Body tube of a servo motor: holds the stator, joins both ends and sheds heat. Datum: its front face, z = 0, on the motor axis, y up.

- Front flange: 89.4 mm square, spigot 77.96 mm, 6.5 mm deep. M4 screws at (23, 39.5) and each 90° on, reaching 12.5 mm in. 3 mm dowel at (-25.3, 41.2), 5 mm in.
- Stator: steel, 80.1 mm across, z = 26 to 102, entering from behind and needing an axial stop; resin is poured round its ends.
- Rear housing: face at z = 166, spigot 80.96 mm, 12 mm deep. M4 screws at (±39.5, 23) and (±23, -39.5), 8 mm in; dowel at (25.3, 41.2).
- Mounting bolts: M6 on a 100 mm circle at 45°; their heads need 6.5 mm radius behind the flange.
- Torque: 11.1 Nm, also when the whole is 110 K hotter.
- Room: 100 mm square.
- 5,000 a year.

The section is the same from end to end, so I extrude it in 6063-T6 and machine only the bore and the ends. Corner channels rounded at 6.6 mm about the bolt axes leave room for the heads. Between a channel and the 81 mm rear bore the wall is still 3 mm.

The bore steps from 81 mm to an 80 mm seat, then to 78 mm in front. The stator therefore slides in freely until its seat, and stops on a 1 mm shoulder with a relief groove beside it. The seat is 0.1 mm tight.

Aluminium outgrows steel by about 0.1 mm on 80 after 110 K, so the shrink cannot be trusted when hot. Four pockets, 1.5 mm deep and 5 mm wide, are milled ahead of the shoulder. The resin fills them and keys the stator against turning. The M4 threads are 14 mm deep, since they are cut in aluminium.

The part in CadQuery (millimetres):

```python
"""Stator housing."""

import math
import cadquery as cq

FRAME = 89.4
HALF = FRAME / 2
SCREW_ALONG, SCREW_OUT = 23, 39.5  # a body screw, from the two middle planes
FRONT_SCREWS = [(SCREW_ALONG, SCREW_OUT), (-SCREW_OUT, SCREW_ALONG), (-SCREW_ALONG, -SCREW_OUT), (SCREW_OUT, -SCREW_ALONG)]
REAR_SCREWS = [(SCREW_OUT, SCREW_ALONG), (-SCREW_OUT, SCREW_ALONG), (-SCREW_ALONG, -SCREW_OUT), (SCREW_ALONG, -SCREW_OUT)]
FRONT_DOWEL = (-25.3, 41.2)
DOWEL_D = 3
REAR_DOWEL = (-FRONT_DOWEL[0], FRONT_DOWEL[1])
DOWEL_IN = 5
TAP_DRILL = {3: 2.5, 4: 3.3, 5: 4.2}
FLANGE_T = 10
FRONT_SPIGOT_D = 78
REAR_AT = 176
HOUSING_L = REAR_AT - FLANGE_T
CHANNEL, CHANNEL_R = 28.8, 6.6  # corner channels, which clear the mounting bolts
TOP_BEVEL, EDGE_R = 1, 0.6
FLUTE_FROM, FLUTE_TO, FLUTE_DEEP = 10, 18.5, 1
STATOR_SEAT_D = 80
REAR_SPIGOT_D = 81
RELIEF_DEEP, RELIEF_L = 0.3, 2.5
HOUSING_THREAD, HOUSING_DRILL = 14, 17
LOCK_POCKET_D, LOCK_POCKET_W, LOCK_POCKET_DEEP, LOCK_POCKET_AT, LOCK_POCKET_ANGLE = 25, 5, 1.5, 27, 30  # four, which the potting fills
STACK_AT, LAMINATION_T, LAYERS = 36, 0.5, 152
STACK_L = LAMINATION_T * LAYERS
STACK_END = STACK_AT + STACK_L


def lean(length, angle):
    return length * math.tan(math.radians(angle))


def inside(contour):
    """All that lies between a (radius, z) contour and the axis."""
    points = [(0, contour[0][1]), *contour, (0, contour[-1][1])]
    return cq.Workplane("XZ").polyline(points).close().revolve(360, (0, 0, 0), (0, 1, 0))


def drilled(size, thread, drill):
    """A tapped hole, or a plain one without thread, that goes down from z = 0 to the drill's point."""
    core = TAP_DRILL[size] / 2 if thread else size / 2
    steps = [(size / 2, -thread), (core, -thread)] if thread else []
    points = [(0, 0), (size / 2, 0), *steps, (core, -drill), (0, -drill - lean(core, 20))]
    return cq.Workplane("XZ").polyline(points).close().revolve(360, (0, 0, 0), (0, 1, 0))


def housing_outline():
    """Corners (x, y, radius) of the extruded section, anticlockwise."""
    quarter = [
        (HALF, FLUTE_FROM, 0), (HALF - FLUTE_DEEP, FLUTE_TO - 0.4, 0.4), (HALF, FLUTE_TO, 0.4),
        (HALF, CHANNEL, EDGE_R), (CHANNEL, CHANNEL, CHANNEL_R), (CHANNEL, HALF - TOP_BEVEL, EDGE_R), (CHANNEL - TOP_BEVEL, HALF, EDGE_R)]
    upper = quarter + [(-x, y, r) for x, y, r in reversed(quarter)]
    return upper + [(-x, -y, r) for x, y, r in upper]


def rounded_bar(corners, length):
    bar = cq.Workplane("XY").polyline([corner[:2] for corner in corners]).close().extrude(length)
    for radius in sorted({corner[2] for corner in corners} - {0}):
        spots = [(x, y) for x, y, r in corners if r == radius]
        bar = (
            bar.edges("|Z")
            .filter(lambda e: any(math.hypot(e.Center().x - x, e.Center().y - y) < 0.01 for x, y in spots))
            .fillet(radius)
        )
    return bar


SHOULDER_Z, SEAT_END_Z = STACK_AT - FLANGE_T, STACK_END - FLANGE_T
HOUSING_BORE = [
    (REAR_SPIGOT_D / 2 + 0.6, HOUSING_L), (REAR_SPIGOT_D / 2, HOUSING_L - 1.2), (REAR_SPIGOT_D / 2, SEAT_END_Z + 3), (STATOR_SEAT_D / 2, SEAT_END_Z + 1),
    (STATOR_SEAT_D / 2, SHOULDER_Z + RELIEF_L), (STATOR_SEAT_D / 2 + RELIEF_DEEP, SHOULDER_Z + RELIEF_L / 2), (STATOR_SEAT_D / 2 + RELIEF_DEEP, SHOULDER_Z),
    (FRONT_SPIGOT_D / 2, SHOULDER_Z), (FRONT_SPIGOT_D / 2, 1.2), (FRONT_SPIGOT_D / 2 + 0.6, 0)]
LOCK_POCKET_R = FRONT_SPIGOT_D / 2 + LOCK_POCKET_DEEP - LOCK_POCKET_D / 2

lock_pockets = (
    cq.Workplane("XY")
    .workplane(offset=LOCK_POCKET_AT - FLANGE_T)
    .polarArray(LOCK_POCKET_R, LOCK_POCKET_ANGLE, 360, 4)
    .circle(LOCK_POCKET_D / 2)
    .extrude(LOCK_POCKET_W)
)

housing = rounded_bar(housing_outline(), HOUSING_L).cut(inside(HOUSING_BORE)).cut(lock_pockets)

screw_hole = drilled(4, HOUSING_THREAD, HOUSING_DRILL)
dowel_hole = drilled(DOWEL_D - 0.02, 0, DOWEL_IN + 1)
for hole, front, rear in [(screw_hole, FRONT_SCREWS, REAR_SCREWS), (dowel_hole, [FRONT_DOWEL], [REAR_DOWEL])]:
    rearward = hole.rotate((0, 0, 0), (1, 0, 0), 180)
    for x, y in front:
        housing = housing.cut(rearward.translate((x, y, 0)))
    for x, y in rear:
        housing = housing.cut(hole.translate((x, y, HOUSING_L)))

result = housing
```
